- Carries the battery and a small camera under a drone's hub: 1.5 kg together, 59 N in a 4 g landing.
- Datum: centre of the plate, y along the drone.
- Hangs from four 5 mm posts at (±32.5, ±65.5) mm, each with an M2.5 thread in its end. The screws are 8 mm long and need about 6 mm of thread.
- The pack is up to 54 mm wide and lies lengthwise on top, held by 20 mm straps that the user must be able to shift for balance.
- Small gear and leads get tied on with cable ties.
- Flown outdoors; every gram counts. 2,000 a year.

The plate is a beam 131 mm long between its posts. Spread evenly, 59 N gives about 0.92 N m at the weakest section, where strap and tie slots leave 51 mm of width. At 2 mm thick that is 27 MPa, which is easy for FR4. Stiffness is the reason for FR4 rather than phenolic laminate: at 20 GPa it sags about 2 mm in the landing, and phenolic at 8 GPa would sag two and a half times as much. Two millimetres also leaves the 8 mm screws their 6 mm of thread.

It is routed from sheet, 73 x 141 mm, which puts 4 mm between each post hole's centre and the long edge. Two 42 mm slots along each side, 31 mm from the centreline, clear the pack and let a 20 mm strap slide 22 mm. Fourteen slots of 8 x 2.6 mm take the ties.

CAD program (build123d, mm):

```python
"""Battery plate."""

from build123d import *

PLATE_T = 2
SCREW_HOLE = 2.7
STRAP_W, TIE_L, TIE_W = 3.2, 8, 2.6
BATTERY_W, BATTERY_L, BATTERY_CORNER_R = 73, 141, 3
BATTERY_POSTS = (65, 131)
BATTERY_STRAP, BATTERY_STRAP_L = (31, 30), 42
BATTERY_TIES = [(21, 0), (18, 15), (18, 33), (18, 51)]
QUADRANTS = ((1, 1), (-1, 1), (-1, -1), (1, -1))


def corners(pitch):
    """The four points of a rectangular hole pattern."""
    return [(i * pitch[0] / 2, j * pitch[1] / 2) for i, j in QUADRANTS]


def mirrored(points):
    """Each point in all four quadrants, once."""
    return sorted({(i * x, j * y) for x, y in points for i, j in QUADRANTS})


with BuildPart() as plate:
    with BuildSketch():
        RectangleRounded(BATTERY_W, BATTERY_L, BATTERY_CORNER_R)
        with Locations(*mirrored([BATTERY_STRAP])):  # for 20 mm straps
            SlotOverall(BATTERY_STRAP_L, STRAP_W, rotation=90, mode=Mode.SUBTRACT)
        with Locations(*mirrored(BATTERY_TIES)):
            SlotOverall(TIE_L, TIE_W, mode=Mode.SUBTRACT)
    extrude(amount=PLATE_T)
    with Locations(*corners(BATTERY_POSTS)):
        Hole(SCREW_HOLE / 2)

result = plate.part
```
